A rotary contact in a robot toy needs 1,200,000 sliding contacts a year, each carrying up to 1 A to a gilt ring track that passes in either direction at up to 37 mm/s, under a film of grease. Taking the back of the contact's foot as datum, the track lies 2.675 mm above it; the foot is held in a bar between 0.2 and 2.0 mm from its end, and at that end the contact must be soldered through a 0.65 mm hole in a 0.8 mm board whose face lies 0.825 mm below the datum. Neighbouring contacts stand at least 1.2 mm apart, the tracks are at least 0.7 mm wide with gaps of 0.5 mm or more that must never be bridged, and each contact presses with 0.25 N.

It must be a spring and a conductor at once, and at this volume it comes off strip: phosphor bronze, 0.15 mm thick, stamped, formed and plated with hard gold. The foot is 0.8 mm wide, which leaves at least 0.4 mm to the next contact. The arm rises at 30° for 4.8 mm and narrows to 0.4 mm, less than the 0.5 mm gap, so the tip cannot bridge two tracks.

The shape is given at working height. Formed about 0.5 mm higher, it presses with 0.25 N, and the stress where it leaves the bar is 0.25 × 4.8 / 0.003 = 400 MPa, which calls for spring temper.

The tip is rounded to 0.65 mm outside, and a 0.7 mm tail slopes away behind it, so the track can run either way without catching an edge. At the other end the strip narrows to a 0.4 mm leg, bent down through the board's hole for soldering.

The model, in OpenSCAD:

```openscad
// Wiper. The foot lies on z = 0 from x = 0, where the leg goes down through the board; the arm rises and narrows to its rounded tip.

$fn = 96;

CONTACT_GAP = 3.5;
// each presses with 0.25 N
WIPER_T = 0.15;
WIPER_W = 0.8;
WIPER_TIP_W = 0.4;
WIPER_FOOT = 2.2;
WIPER_TAIL = 0.7;
WIPER_ANGLE = 30;
WIPER_ROOT_R = 0.3;
WIPER_TIP_R = 0.5;
LEG_W = 0.4;
LEG_L = 1.6;
LEG_R = 0.3;
LEG_SHOULDER = 0.5;
BLOCK_SIDE = 1.8;
WIPER_LIFT = (BLOCK_SIDE - WIPER_T) / 2;

// Length of the straight between the wiper's two bends, and how far its tip lies from the foot's end.
bends = WIPER_ROOT_R + WIPER_TIP_R + WIPER_T;
arm = (CONTACT_GAP - WIPER_LIFT - WIPER_T - bends * (1 - cos(WIPER_ANGLE))) / sin(WIPER_ANGLE);
tip_x = WIPER_FOOT + arm * cos(WIPER_ANGLE) + bends * sin(WIPER_ANGLE);

// Where the arm's straight begins and ends along x.
root_end = WIPER_FOOT + (WIPER_ROOT_R + WIPER_T / 2) * sin(WIPER_ANGLE);
arm_end = root_end + arm * cos(WIPER_ANGLE);

function flipped(points) = [for (p = points) [p[0], -p[1]]];
function reversed(points) = [for (i = [len(points) - 1 : -1 : 0]) points[i]];

function arc(centre, r, from, to) =
    let (steps = ceil($fn * abs(to - from) / 360))
    [for (i = [0 : steps])
        let (a = from + (to - from) * i / steps)
        centre + r * [cos(a), sin(a)]];

// One face of the strip from the side, from the leg's end to the tail's; out is its distance above the middle line.
function wiper_face(out) =
    let (
        heel_r = LEG_R + WIPER_T / 2 + out,
        root_r = WIPER_ROOT_R + WIPER_T / 2 - out,
        tip_r = WIPER_TIP_R + WIPER_T / 2 + out,
        tip = arc([tip_x, CONTACT_GAP - WIPER_LIFT - WIPER_T - WIPER_TIP_R], tip_r,
                  90 + WIPER_ANGLE, 90 - WIPER_ANGLE)
    )
    concat(
        [[-heel_r, -LEG_R - LEG_L]],
        arc([0, -LEG_R], heel_r, 180, 90),
        arc([WIPER_FOOT, WIPER_T + WIPER_ROOT_R], root_r, -90, WIPER_ANGLE - 90),
        tip,
        [tip[len(tip) - 1] + WIPER_TAIL * [cos(WIPER_ANGLE), -sin(WIPER_ANGLE)]]
    );

module wiper_side() {
    polygon(concat(wiper_face(WIPER_T / 2), reversed(wiper_face(-WIPER_T / 2))));
}

module wiper_plan() {
    half = [
        [-WIPER_FOOT, LEG_W / 2],
        [LEG_SHOULDER, LEG_W / 2],
        [LEG_SHOULDER, WIPER_W / 2],
        [root_end, WIPER_W / 2],
        [arm_end, WIPER_TIP_W / 2],
        [2 * arm_end, WIPER_TIP_W / 2]
    ];
    polygon(concat(flipped(half), reversed(half)));
}

module wiper() {
    intersection() {
        rotate([90, 0, 0])
            linear_extrude(height = 2 * WIPER_W, center = true)
                wiper_side();
        linear_extrude(height = 4 * CONTACT_GAP, center = true)
            wiper_plan();
    }
}

wiper();
```
